The sloping front panel of a small indoor robot holds two white 20 mA panel lamps and closes the nose between side plates whose inner faces are 134 mm apart. Each plate offers two M3 clearance holes, 14 mm apart on a line that leans back 39 degrees from upright; measured from the midpoint of that pair, a hood's underside lies 19.8 mm above, with its front edge 0.8 mm ahead, and the panel's top edge must tuck beneath it. From the same midpoint, an axle's M5 nut on the plate's inner face lies 19.3 mm ahead and 10.7 mm below; it is 8 mm across flats, its screw ends 9.5 mm in from the plate, and the panel must clear both. The lamps have M12 barrels 11 mm long, 14 mm bezels and nuts 14 mm across flats, and should sit as far apart as possible; air must pass between them. Production is 2,000 a year.

The lamps need a flat face and the side plates need something to screw to, so this is a 2 mm 5052-H32 sheet, laser cut, with a cheek bent back at each end. The cheeks are 15 mm deep and carry clinch nuts 10 mm behind the face, on the given 14 mm spacing.

The lamp holes are 12.2 mm, 53 mm from the centreline. A 14 mm nut reaches 8.1 mm from its centre, to 61.1, and the bend begins at 63, so the lamps can hardly go further out. Square to the face, they point 39 degrees above level: they show where the robot is, but do not light the floor ahead.

Three slots, 3.2 mm wide, let air through. The middle one is 86 mm long and ends 3 mm short of the bezels. The face is 28 mm high at the ends, which clears the corners of the axle nuts by 1.8 mm. A 3 mm brow runs up under the hood's edge, and the lower edge comes down to a blunt point in the middle.

The part in CadQuery (millimetres):

```python
"""Grille, lying face up: its front face is at z = 0, and +y runs up the slope.

The midpoint of each cheek's two holes, from which the brief measures, is at y = 0, z = -10.
"""

import math

import cadquery as cq

SHEET = 2
BEND_R = 2  # inside
BEND = BEND_R + SHEET  # outside
CLINCH_SHANK = (4.2, 0.9)
INNER_X = 67  # inner face of a side plate
WEB_X = INNER_X - BEND  # where a cross plate's bends begin
DECK_SLOT_W = 3.2
GRILLE_HALF = 14
GRILLE_CHIN, GRILLE_CHIN_X = 7, 45
GRILLE_BROW, GRILLE_BROW_X = 3, 40
GRILLE_SLOTS = [(-7.5, 77), (0, 86), (7.5, 77)]  # height, length
LAMP_X = 53
GRILLE_SCREW_GAP = 14
CHEEK_DEPTH, CHEEK_SCREW_DEPTH = 15, 10  # a cheek's back edge and its holes, behind the front face
LAMP_THREAD = 12


def both_sides(half):
    """The corners of a symmetric outline from those of its +x half."""
    return half + [(-u, v) for u, v in reversed(half) if u]


def bend(x, z, half):
    """A square bend along y whose outer faces meet at (x, z)."""
    u, v = x - BEND, z - BEND
    k = math.sqrt(0.5)
    return (
        cq.Workplane("XZ")
        .moveTo(u, z)
        .threePointArc((u + k * BEND, v + k * BEND), (x, v))
        .lineTo(u + BEND_R, v)
        .threePointArc((u + k * BEND_R, v + k * BEND_R), (u, v + BEND_R))
        .close()
        .extrude(half, both=True)
    )


def short_cheek(half, screw_gap):
    return (
        cq.Workplane("YZ", origin=(INNER_X, 0, 0))
        .moveTo(0, -(BEND + CHEEK_DEPTH) / 2)
        .rect(2 * half, CHEEK_DEPTH - BEND)
        .pushPoints([(k * screw_gap / 2, -CHEEK_SCREW_DEPTH) for k in (-1, 1)])
        .circle(CLINCH_SHANK[0] / 2)
        .extrude(-SHEET)
        .edges("|X and <Z")
        .fillet(3)
    )


def grille_web():
    outline = both_sides([
        (0, -GRILLE_HALF - GRILLE_CHIN), (GRILLE_CHIN_X, -GRILLE_HALF), (WEB_X, -GRILLE_HALF), (WEB_X, GRILLE_HALF),
        (GRILLE_BROW_X, GRILLE_HALF), (GRILLE_BROW_X - GRILLE_BROW, GRILLE_HALF + GRILLE_BROW),
    ])
    chin = cq.selectors.BoxSelector(
        (-GRILLE_CHIN_X - 1, -GRILLE_HALF - GRILLE_CHIN - 1, -SHEET), (GRILLE_CHIN_X + 1, -GRILLE_HALF + 1, 0)
    )
    brow = cq.selectors.BoxSelector(
        (-GRILLE_BROW_X - 1, GRILLE_HALF - 1, -SHEET), (GRILLE_BROW_X + 1, GRILLE_HALF + GRILLE_BROW + 1, 0)
    )
    web = cq.Workplane("XY").polyline(outline).close().extrude(-SHEET)
    web = web.edges("|Z").edges(chin).fillet(10)
    web = web.edges("|Z").edges(brow).fillet(2)
    for height, length in GRILLE_SLOTS:
        web = web.cut(cq.Workplane("XY").center(0, height).slot2D(length, DECK_SLOT_W).extrude(-SHEET))
    lamps = cq.Workplane("XY").pushPoints([(-LAMP_X, 0), (LAMP_X, 0)]).circle((LAMP_THREAD + 0.2) / 2).extrude(-SHEET)
    return web.cut(lamps)


end = bend(INNER_X, 0, GRILLE_HALF).union(short_cheek(GRILLE_HALF, GRILLE_SCREW_GAP))
result = grille_web().union(end).union(end.mirror("YZ"))
```
